- Links an exoskeleton's shank to its ankle joint and lets the shank lengthen by 100 mm.
- Datum: ankle axis, on the leg's centre plane.
- Shank: 25 mm square bar, centred 34 mm behind. Its end, bevelled by 3.5 mm at both sides, moves from 27.5 mm below to 72.5 mm above the axis.
- Ankle housing: flat rear face 17 mm behind, 46 mm wide, 58 mm up and down. M5 threads 17.5 mm to each side, 24 mm below and 31 mm above; 5 mm dowels 20 mm above.
- Rear lid with the length latch: M5 screws 17.5 mm to each side, 59 and 101 mm above.
- M6 travel-stop screws from both sides, 92 mm above.
- Spring cup: M20 × 1.5, entering from behind, 42 mm below; pushes back with up to 250 N.
- One foot may carry 1,000 N. 600 a year.

Most of this part is a straight guide for a square bar, with threads on several faces. I mill it from 6061-T6 and leave its back open. An ordinary cutter can then reach the whole channel, and the bolted lid closes its upper part, where the bar is held at every length.

The channel is 25.3 mm square, so the bar slides with 0.3 mm of play. Its floor is 28 mm below the axis, just under the bar's lowest position. Its lower corners are rounded by 4.5 mm, which an 8 mm cutter can mill, and clear the bar's bevels by 0.12 mm at each side. Rounded by 5.5 mm, they would catch the bevels 0.2 mm above that position, too high for the latch's pin to drop in at the shortest length. The top is 108 mm above the axis, so at full length the bar is still held over 35 mm.

At 48 mm wide, the sleeve has side walls of 11.35 mm, enough for the long M5 screws and the lid's threads. The front wall is 4.35 mm.

The foot runs down to 58 mm below the axis, level with the housing. It leaves 4 mm of metal between the channel and the spring cup's thread. The lower corners are rounded by 23 mm.

The stop screws' threads are drilled in a jig. The part is tumbled, then powder coated with the channel, the dowel holes and the threads masked. A coat of 0.07 mm on each face would take half of the bar's play and keep the dowels out.

CAD program (OpenSCAD, mm):

```openscad
// Ankle sleeve, drawn from the ankle's axis with y up and z to the rear, so UP here means rearward. The shank slides in its channel, under the lid. Its front shuts the ankle housing, and its foot holds the spring's cup.

$fn = 96;

SLIP = 0.03;  // holes are reamed this much over size where a pair of dowels slips in
BAR_ROUND = 3;
SHANK_BAR = 25;
SHANK_Y = 34;
SLEEVE_W = 48;
SLEEVE_TOP = 108;
SLEEVE_FLOOR = -28;
SLEEVE_PLAY = 0.3;
SLEEVE_STOP_Z = 92;
SLEEVE_SCREW_X = 17.5;
SLEEVE_SCREW_Z = [-24, 31];
SLEEVE_LID_SCREW_Z = [59, 101];
SLEEVE_DOWEL_Z = 20;
ANKLE_R = 58;
ANKLE_BACK = 17;
SPRING_Y = 42;
CUP_THREAD = 20;
COARSE_M5 = 0.8;
SLEEVE_WAY = SHANK_BAR + SLEEVE_PLAY;
SLEEVE_BACK = SHANK_Y + SLEEVE_WAY / 2;
SLEEVE_DEPTH = SLEEVE_BACK - ANKLE_BACK;
EPS = 0.01;

// A hole up from the origin.
module drill(d, depth) {
    translate([0, 0, -EPS]) cylinder(d = d, h = depth + EPS);
}

// A hole down from the sleeve's back.
module drill_down(x, y, d, depth) {
    translate([x, y, SLEEVE_BACK]) mirror([0, 0, 1]) drill(d, depth);
}

// A post with its front edge rounded.
module corner_post(r) {
    rotate_extrude($fn = 192)
        polygon([
            [0, 0],
            for (i = [0:24])
                let (a = -90 + i * 90 / 24)
                [r - BAR_ROUND + BAR_ROUND * cos(a), BAR_ROUND + BAR_ROUND * sin(a)],
            [r, SLEEVE_DEPTH],
            [0, SLEEVE_DEPTH]
        ]);
}

module sleeve_body(low = -ANKLE_R, corner = SLEEVE_W / 2 - 1, top_corner = 4) {
    translate([0, 0, ANKLE_BACK])
        hull()
            for (side = [-1, 1]) {
                translate([side * (SLEEVE_W / 2 - top_corner), SLEEVE_TOP - top_corner, 0])
                    corner_post(top_corner);
                translate([side * (SLEEVE_W / 2 - corner), low + corner, 0])
                    corner_post(corner);
            }
}

module sleeve_way(corner = 4.5) {  // the lower corners clear the bar's bevels
    translate([0, 0, SLEEVE_BACK - SLEEVE_WAY])
        linear_extrude(SLEEVE_WAY + EPS)
            hull() {
                for (side = [-1, 1])
                    translate([side * (SLEEVE_WAY / 2 - corner), SLEEVE_FLOOR + corner])
                        circle(corner);
                translate([-SLEEVE_WAY / 2, SLEEVE_TOP])
                    square([SLEEVE_WAY, 12]);
            }
}

module sleeve_stops() {
    for (side = [-1, 1])
        translate([side * SLEEVE_W / 2, SLEEVE_STOP_Z, SHANK_Y])
            rotate([0, -side * 90, 0])
                drill(6, (SLEEVE_W - SHANK_BAR) / 2);
}

module sleeve_holes() {
    for (z = SLEEVE_SCREW_Z, side = [-1, 1])
        drill_down(side * SLEEVE_SCREW_X, z, 5.5, SLEEVE_DEPTH + EPS);
}

// Under a blind thread or reamed hole, the drill goes deeper.
module sleeve_dowels() {
    d = 5 + SLIP;
    for (side = [-1, 1])
        translate([side * SLEEVE_SCREW_X, SLEEVE_DOWEL_Z, ANKLE_BACK]) {
            drill(d, 9);
            drill(d - 0.2, 9 + 1.5);
        }
}

module sleeve_lid_threads() {
    for (z = SLEEVE_LID_SCREW_Z, side = [-1, 1]) {
        drill_down(side * SLEEVE_SCREW_X, z, 5, 11.5);
        drill_down(side * SLEEVE_SCREW_X, z, 5 - COARSE_M5, 11.5 + 3 * COARSE_M5);
    }
}

module cup_seat() {
    drill_down(0, -SPRING_Y, CUP_THREAD, SLEEVE_DEPTH + EPS);
}

difference() {
    sleeve_body();
    sleeve_way();
    cup_seat();
    sleeve_holes();
    sleeve_dowels();
    sleeve_lid_threads();
    sleeve_stops();
}
```
